Two hubs in a palletizing robot must be kept from sliding off their shafts. One is a gear with a 40 mm bore, whose keyway reaches 23.3 mm from the axis and whose tooth roots start at 36 mm radius. The other is a sprocket with a 60 mm hub and a 28 mm bore. Each hub stands 1 mm proud of its shaft's end, which has a central M10 thread. One part should serve both places. Neither hub is driven along its shaft, so the screw, secured with locking compound, need only pull with 2 kN. The surroundings are dusty and greasy. The yearly need is 120.

The gear's wide bore sets the diameter. A disc of 52 mm reaches 26 mm from the axis, 2.7 mm past the end of the keyway, so it also holds the key in. It stays inside the gear's tooth roots and within the sprocket's 60 mm hub, so the same disc fits both.

The thickness follows from the screw's pull over the 40 mm bore. A 5 mm plate held near its rim and loaded round the hole sees about 1.9 × 2,000 / 5² = 150 MPa, under the 235 MPa of mild steel. It bends by a few hundredths of a millimetre, so it does not touch the shaft and all the pull goes into the hub. The price is that the screw must not be tightened anywhere near its full strength, which would dish the disc. Yielding starts at 235 × 5² / 1.9 = 3,100 N, about a ninth of the usual pull of an M10 screw of class 8.8. The assembly drawing must therefore call for 0.2 × 2,000 N × 0.010 m = 4 N m at both places, not the usual 45 to 50 N m.

The hole is 11 mm for M10. It is a plain laser-cut disc of S235, zinc plated against rust.

The model, in build123d:

```python
"""End washer."""

from build123d import *

CLEAR = {3: 3.4, 4: 4.5, 5: 5.5, 6: 6.6, 8: 9, 10: 11, 12: 13.5, 16: 17.5}
END_WASHER_D, END_WASHER_T = 52, 5
ON_END = (Align.CENTER, Align.CENTER, Align.MIN)


def rounds(steps, at=Location(), mode=Mode.ADD):
    """A body of revolution from (diameter, from z, to z) steps."""
    for d, z0, z1 in steps:
        with Locations(at * Pos(0, 0, z0)):
            Cylinder(d / 2, z1 - z0, align=ON_END, mode=mode)


with BuildPart() as p:
    Cylinder(END_WASHER_D / 2, END_WASHER_T, align=ON_END)
    rounds([(CLEAR[10], 0, END_WASHER_T)], mode=Mode.SUBTRACT)

result = p.part
```
